Behind the carriage plate of a pallet stacker, something must spread each fork's heel moment of 4.3 kN m into the carriage. Measure x from the truck's centre, y back from the plate's front and z from the floor. The plate's back is y = 15; a mast tie passes at y = 60. The fork is 60 mm deep, its top at z = 88 and its inner side at x = 100. A chassis leg passes through a window from x = 123 to 257, up to z = 74 with 4 mm corners. The parts that carry the load onward are a cross beam with its underside at z = 280 and an upright plate with its face at x = 258, whose neighbour is notched up to z = 148. A 4 mm sensor lead arrives through a 7 mm hole at x = 115, z = 73, and must leave toward the truck's centre. Make 400 a year.

The fork's couple, 4.3 kN m over about 50 mm of depth, pulls with 86 kN across the top of the leg window. An arm there spans 135 mm. At 46 mm high and 40 mm thick it sees 86 kN x 135 / 8 / 12,270 mm³ = 118 MPa by itself. Half that thickness would see 470 MPa, beyond S355. At 40 mm it still clears the mast tie by 5 mm.

A post beside the window takes the inner end of the load up to the cross beam. It is 35 mm wide at the foot and tapers from 40 to 20 mm above the arm, as the moment falls. At the outer end the arm rises another 40 mm, beside the notch, where the neighbouring plate is weakest.

The shape is flame-cut from plate in one piece. The 7 mm hole runs right through, and a 12 mm cross hole meets it from the inner side. A rod pushed in from behind can turn the lead round that corner.

CAD program (CadQuery, mm):

```python
"""Heel brace. Its post stands behind the fork's inner flange and rib, up to the anchor beam; its arm backs the web as far as the bracket's doubler.
x and z are the truck's; y = 0 is the middle of the brace's thickness, 35 behind the carriage plate's front."""

import math
import cadquery as cq

FORK_W = 180
FORK_H = 60
FORK_T = 8
FORK_BEND = 12
FORK_X, FORK_TOP = 190, 88
FORK_LOW = FORK_TOP - FORK_H
FORK_RIB_TOP = FORK_TOP - FORK_T - FORK_BEND
CONDUIT_D = 10
CONDUIT_WALL = 1.5
CONDUIT_X = FORK_X - FORK_W / 2 + FORK_T + FORK_BEND - math.sqrt(FORK_BEND * (FORK_BEND - CONDUIT_D))  # it lies on the inner rib, against the bend
CONDUIT_Z, CONDUIT_BORE = FORK_RIB_TOP + CONDUIT_D / 2, CONDUIT_D - 2 * CONDUIT_WALL
WELD_LEDGE = 6
LEG_W = 124
CHANNEL_W = 50
MAST_GAP = 5
OUTER_X = 398
INNER_X = OUTER_X - CHANNEL_W - MAST_GAP
BRACKET_T = 15
BRACKET_X = INNER_X - (OUTER_X - INNER_X)  # the face that carries the roller stubs
BEAM_TOP = 300
BEAM_T = 20
LEG_WINDOW_W = LEG_W + 10
DOUBLER_T, BRACE_T, BRACE_X, BRACE_W, BRACE_H, BRACE_HOLE = 15, 40, 88, 20, 40, 12  # they spread each fork's moment, to 145 MPa at most beside its weld
BRACE_GUSSET = 40  # the arm's outer end rises so far, beside the notch in the bracket

LEG_WINDOW_TOP, LEG_WINDOW_R = FORK_TOP - FORK_T - WELD_LEDGE, 4
RIB_FACE, DOUBLER_FACE = FORK_X - LEG_WINDOW_W / 2, BRACKET_X - BRACKET_T - DOUBLER_T

arm, top = FORK_TOP - FORK_T + BRACE_H, BEAM_TOP - BEAM_T
gusset = [(DOUBLER_FACE, arm + BRACE_GUSSET), (DOUBLER_FACE - 10, arm + BRACE_GUSSET), (DOUBLER_FACE - BRACE_GUSSET, arm)]
rim = [(BRACE_X, FORK_LOW), (RIB_FACE, FORK_LOW), (RIB_FACE, LEG_WINDOW_TOP), (DOUBLER_FACE, LEG_WINDOW_TOP), *gusset,
       (BRACE_X + 2 * BRACE_W, arm), (BRACE_X + BRACE_W, top), (BRACE_X, top)]
brace = (
    cq.Workplane("XZ")
    .polyline(rim)
    .close()
    .extrude(BRACE_T / 2, both=True)
    .edges(cq.selectors.NearestToPointSelector((RIB_FACE, 0, LEG_WINDOW_TOP)))
    .fillet(LEG_WINDOW_R)
    .edges(cq.selectors.NearestToPointSelector((DOUBLER_FACE - BRACE_GUSSET, 0, arm)))
    .fillet(20)
    .edges(cq.selectors.NearestToPointSelector((BRACE_X + 2 * BRACE_W, 0, arm)))
    .fillet(10)
)

# the tip sensor's lead leaves here, away from the leg
drill_tip = CONDUIT_X + BRACE_HOLE / 2 / math.tan(math.radians(59))
lead_hole = (
    cq.Workplane("XZ")
    .moveTo(BRACE_X, CONDUIT_Z)
    .lineTo(BRACE_X, CONDUIT_Z + BRACE_HOLE / 2)
    .lineTo(CONDUIT_X, CONDUIT_Z + BRACE_HOLE / 2)
    .lineTo(drill_tip, CONDUIT_Z)
    .close()
    .revolve(360, (BRACE_X, CONDUIT_Z), (drill_tip, CONDUIT_Z))
)

# open at the back, so that a rod can turn the lead into the cross hole
conduit_hole = (
    cq.Workplane(cq.Plane((CONDUIT_X, -BRACE_T / 2, CONDUIT_Z), (-1, 0, 0), (0, 1, 0)))
    .circle(CONDUIT_BORE / 2)
    .extrude(BRACE_T)
)

result = brace.cut(lead_hole).cut(conduit_hole)
```
